- Fixes a cross foot under the base bar of a table candle stand, for good.
- Stack, from the top: bar 5 mm thick and 32 mm wide, then strap 3 mm thick and 30 mm wide. Both have an 8.2 mm hole on one axis.
- The post's near face is 29 mm from that axis, above the bar. Below the strap there are 26 mm to the table.
- The joint must clamp firmly enough that the foot does not swivel.
- Load: up to 30 N on one end of the foot, 77 mm from the axis, which tries to prise the two apart.
- The top is in plain view, among dark ironware.
- Quantity: 200 a year.

The joint is permanent and visible, so a solid rivet suits it better than a screw. It is turned from S235, soft enough to hammer over.

The shank is 8 mm, 0.2 mm under the holes, and 8 mm long through both parts. The tail is spread below to 12.8 mm across and 4 mm high, well clear of the table. The head is 16 mm across and 3.5 mm high, with a rounded edge; it spreads the clamping force on the bar.

Prising is a light load. The table pushes the foot's end up, and the strap levers about the bar's edge, 16 mm from the axis and so 61 mm from the load: 30 N × 61 mm / 16 mm pulls the rivet with 114 N. Over 50 mm² that is 2.3 MPa. The size therefore serves the clamping, which keeps the foot from turning.

The model, in CadQuery:

```python
"""Base rivet."""

import cadquery as cq

PEEN_WIDE, PEEN_HIGH = 1.6, 0.5  # a hammered tail, in shank diameters; it is waxed over once set
STRAP_T = 3
BAR_T = 5
BASE_RIVET_D, BASE_HEAD_D, BASE_HEAD_H = 8, 16, 3.5


def peened(d, grip):
    """A shank that goes down through grip and is hammered over below it."""
    tail = -grip - PEEN_HIGH * d
    return (
        cq.Workplane("XZ")
        .polyline([
            (0, 0),
            (d / 2, 0),
            (d / 2, -grip),
            (PEEN_WIDE * d / 2, -grip),
            (d / 2, tail),
            (0, tail),
        ])
        .close()
        .revolve(360, (0, 0, 0), (0, 1, 0))
    )


d = BASE_RIVET_D
head_d = BASE_HEAD_D
head_h = BASE_HEAD_H
grip = BAR_T + STRAP_T

rivet = (
    cq.Workplane("XY")
    .circle(head_d / 2)
    .extrude(head_h)
    .faces(">Z")
    .edges()
    .fillet(head_h / 2)
    .union(peened(d, grip))
)

result = rivet
```
